People and loose labware knock against the curved sides of a turning laboratory robot. Each of its two shells needs a soft strip up one side to take the knocks.

- The shell is an upright part-cylinder, 108 mm in outside radius and 675 mm high. Angles run anticlockwise round its axis as seen from above, heights from its foot.
- Its curve ends at 73.5°, where it turns into a straight edge.
- Lit slots end at 23° at a height of 81.5 mm, and further round with height, up to 36° at 581.5 mm. They must stay open, with at least 15° of bare shell beside them.
- The strip must stay on without screws, since lamps and film lie behind the shell.
- It is wiped with 70% alcohol at room temperature.
- 400 a year.

The strip has to be soft, follow a curve and survive alcohol. EPDM sheet 5 mm thick does this: it is laser-cut flat, curved by hand onto the shell and bonded. No mould is needed for the curve.

One edge runs straight up at 73°, just short of where the shell's curve ends. The other follows the slots: it starts at 45° at the foot and moves to 61° at the top. The strip therefore narrows from 53 mm to 23 mm, and at least 21° of shell stays bare beside the slots.

It covers heights from 30 to 638 mm. Across the outside run 23 shallow grooves, 1 mm wide and 0.3 mm deep, 25 mm apart, marked by the same laser. They leave 4.7 mm of rubber beneath.

The model, in build123d:

```python
"""Bumper."""

import math
from build123d import *

SHELL_R = 108
VENT_PITCH = 25
BUMPER_Z, BUMPER_T, BUMPER_EDGE, BUMPER_FROM, BUMPER_LINES = (30, 638), 5, 73, (45, 61), [55 + VENT_PITCH * k for k in range(23)]
CUT = Mode.SUBTRACT


def polar(r, angle):
    return r * math.cos(math.radians(angle)), r * math.sin(math.radians(angle))


def about(middle, size):
    return middle - size / 2, middle + size / 2


def span(xs, ys, r=0, mode=Mode.ADD):
    """A rectangle between limits, in the open sketch."""
    with Locations((sum(xs) / 2, sum(ys) / 2)):
        size = abs(xs[1] - xs[0]), abs(ys[1] - ys[0])
        RectangleRounded(*size, r, mode=mode) if r else Rectangle(*size, mode=mode)


def curved(r, thickness, angles, zs, mode=Mode.ADD):
    """A band round z, from radius r outward."""
    with BuildSketch(Plane.XZ.rotated((0, 0, angles[0]))) as section:
        span((r, r + thickness), zs)
    revolve(section.sketch, Axis.Z, angles[1] - angles[0], mode=mode)


with BuildPart() as bumper:
    curved(SHELL_R, BUMPER_T, (BUMPER_FROM[0] - 1, BUMPER_EDGE), BUMPER_Z)
    edge = lambda k: [(*polar(r, BUMPER_FROM[0] + (BUMPER_FROM[1] - BUMPER_FROM[0]) * k), BUMPER_Z[0] + (BUMPER_Z[1] - BUMPER_Z[0]) * k) for r in (SHELL_R - 3, SHELL_R + 12)]
    waste = [Face(Wire.make_polygon([*edge(k), *((x + 30, y - 30, z) for x, y, z in edge(k)[::-1])])) for k in (-0.01, 0.25, 0.5, 0.75, 1.01)]
    loft(waste, mode=CUT)  # the strip narrows toward the top
    for z in BUMPER_LINES:
        curved(SHELL_R + BUMPER_T - 0.3, 1, (0, 90), about(z, 1), CUT)

result = bumper.part
```
